- Closes a glass culture vessel and carries everything inside it. 300 a year.
- Datum: vessel axis.
- Glass: ground flange, 230 mm outside, 195 mm at its mouth. Stocked O-ring, 197 x 4 mm; steel must never touch glass.
- Six M6 hand screws with 4.5 mm waists, every 60° from 0° at 126 mm radius, 1 kN each. Undone, they stay in the lid.
- Two M5 handle screws: 150° and 330°, same radius.
- Centre: stirrer housing, M38 x 1, with a 34 mm sealed foot.
- Ports at 80 mm radius, numbered in 25.7° steps from 0°: PG13.5 for 12 mm electrodes at 0, 2; M26 x 1 at 4, 6, 10, 12, needing 9 mm for thread and ledge, then 7 mm of sealed 19 mm bore; 10 mm holes at 1, 5, 7, 8, 9, 11, 13.
- Three more 10 mm holes: 55 mm radius, 90°, 180°, 270°.
- 0.5 bar, 121 °C steam, detergent. Lifted by hand: keep it light.

- **Thickness:** the M26 ports need 9 + 7 = 16 mm, so the middle, 231 mm across, is 16 mm thick.
- **Rim:** 274 mm across and only 4 mm thick, which saves 1.6 kg. A screw's 1 kN acts 10.5 mm outside the rim's root. Over a sixth of the root, 121 mm, that is 10 500 / 323 = 33 MPa.
- **Captive screws:** the rim's holes are tapped M6. The 4.5 mm waists pass freely, but the screws' threads can't drop out.
- **Seal:** the groove is 5 x 2.2 mm, 11 mm², and the cord 12.6 mm². The rubber can't all go in, so it keeps steel off glass. The groove's 201 mm inner wall stretches the ring by 2%, which holds it in when the lid is lifted.
- **Ports:** no two large ports are neighbours, which leaves room for fingers. Sealed bores have lead-ins, so that O-rings aren't cut.
- **Material and process:** 316 for the culture, turned, then drilled and milled, and electropolished.

The part in FreeCAD (millimetres):

```python
"""Lid."""

from math import cos, radians, sin, tan
import FreeCAD as App
import Part
from FreeCAD import Vector

LID_D, LID_BOSS, LID_T, LID_RIM = 274, 231, 16, 4
GROOVE_BORE = 201
GROOVE_WIDTH = 5
GROOVE_DEPTH = 2.2
SCREW_R, SCREW_ANGLES, HANDLE_ANGLES = 126, range(0, 360, 60), (150, 330)
PORT_R, PORT_PLACES, NIPPLE_R, NIPPLE_ANGLES = 80, 14, 55, (90, 180, 270)
SPARGER, PROBE, FEED, HANGER, HARVEST, WELL = 1, 2, 5, 8, 10, 13  # places on the port circle
DIPS, BLIND, PLUG = (7, 9), 11, 12
PH, EXHAUST, RELIEF = 0, 4, 6
FINE = 1  # pitch of the metric port threads
SMALL_D = 10  # ports for 6 mm fittings
LARGE_D, LARGE_THREAD = 19, 26  # 19 mm ports, M26 x 1
CENTRE_D, CENTRE_THREAD, CENTRE_LEAD_IN = 34, 38, 0.9  # the housing's O-ring passes clear of the thread
SOCKET_DEPTH = 9
TAP_DEPTH = 7.5
LEAD_IN = 0.5  # at 30 degrees, for O-rings and electrodes
PG_D = 20.4
PG_CORE = 19
PG_HOLE = 12.4
PG_DEPTH = 11
PG_TAP = 8.8
SCREW_D = 6


def polar(r, angle):
    return Vector(r * cos(radians(angle)), r * sin(radians(angle)), 0)


def port(place):
    return polar(PORT_R, place * 360 / PORT_PLACES)


NIPPLES = [polar(NIPPLE_R, a) for a in NIPPLE_ANGLES]
SMALL_PORTS = [port(p) for p in (SPARGER, HANGER, FEED, WELL, *DIPS, BLIND)] + NIPPLES
LARGE_PORTS = [port(p) for p in (PLUG, EXHAUST, RELIEF, HARVEST)]
PG_PORTS = [port(PROBE), port(PH)]
LID_SCREWS = [polar(SCREW_R, a) for a in SCREW_ANGLES]
HANDLES = [polar(SCREW_R, a) for a in HANDLE_ANGLES]


def turned(*points):
    """Revolves an outline of (diameter, z) points about the z axis."""
    corners = [Vector(d / 2, 0, z) for d, z in points]
    face = Part.Face(Part.makePolygon(corners + corners[:1]))
    return face.revolve(Vector(0, 0, 0), Vector(0, 0, 1), 360)


def tapped(d, core, length, depth, hole, lead_in):
    """A flat-bottomed thread from the top: its full length, the core hole, then a through hole with a lead-in."""
    return turned(
        (0, -LID_T - 1),
        (hole, -LID_T - 1),
        (hole, -depth - lead_in / tan(radians(30))),
        (hole + 2 * lead_in, -depth),
        (core, -depth),
        (core, -length),
        (d, -length),
        (d, 1),
        (0, 1),
    )


def through(d):
    """A plain hole through the lid."""
    return Part.makeCylinder(d / 2, LID_T + 2, Vector(0, 0, -LID_T - 1))


def make_lid_blank():
    """The lid as turned, with its top at z = 0."""
    blank = turned(
        (0, -LID_T),
        (LID_BOSS - 2 * 0.5, -LID_T),
        (LID_BOSS, -LID_T + 0.5),
        (LID_BOSS, -LID_RIM),
        (LID_D - 2 * 0.4, -LID_RIM),
        (LID_D, -LID_RIM + 0.4),
        (LID_D, -0.4),
        (LID_D - 2 * 0.4, 0),
        (0, 0),
    )
    return blank.cut(tapped(CENTRE_THREAD, CENTRE_THREAD - FINE, TAP_DEPTH, SOCKET_DEPTH, CENTRE_D, CENTRE_LEAD_IN))


lid = make_lid_blank()

bottom = Vector(0, 0, -LID_T)
groove = Part.makeCylinder(GROOVE_BORE / 2 + GROOVE_WIDTH, GROOVE_DEPTH, bottom)
groove = groove.cut(Part.makeCylinder(GROOVE_BORE / 2, GROOVE_DEPTH, bottom))
lid = lid.cut(groove)

small_port = turned(
    (0, -LID_T),
    (SMALL_D + 2 * 0.4, -LID_T),
    (SMALL_D, -LID_T + 0.4 / tan(radians(30))),
    (SMALL_D, 1),
    (0, 1),
)
large_port = tapped(LARGE_THREAD, LARGE_THREAD - FINE, TAP_DEPTH, SOCKET_DEPTH, LARGE_D, LEAD_IN)
pg_port = tapped(PG_D, PG_CORE, PG_TAP, PG_DEPTH, PG_HOLE, LEAD_IN)

for hole, places in (
    (through(SCREW_D), LID_SCREWS),  # tapped, so that the screws stay in the lid
    (through(5.5), HANDLES),
    (small_port, SMALL_PORTS),
    (large_port, LARGE_PORTS),
    (pg_port, PG_PORTS),
):
    lid = lid.cut([hole.translated(place) for place in places])

result = lid
Part.show(result)
```
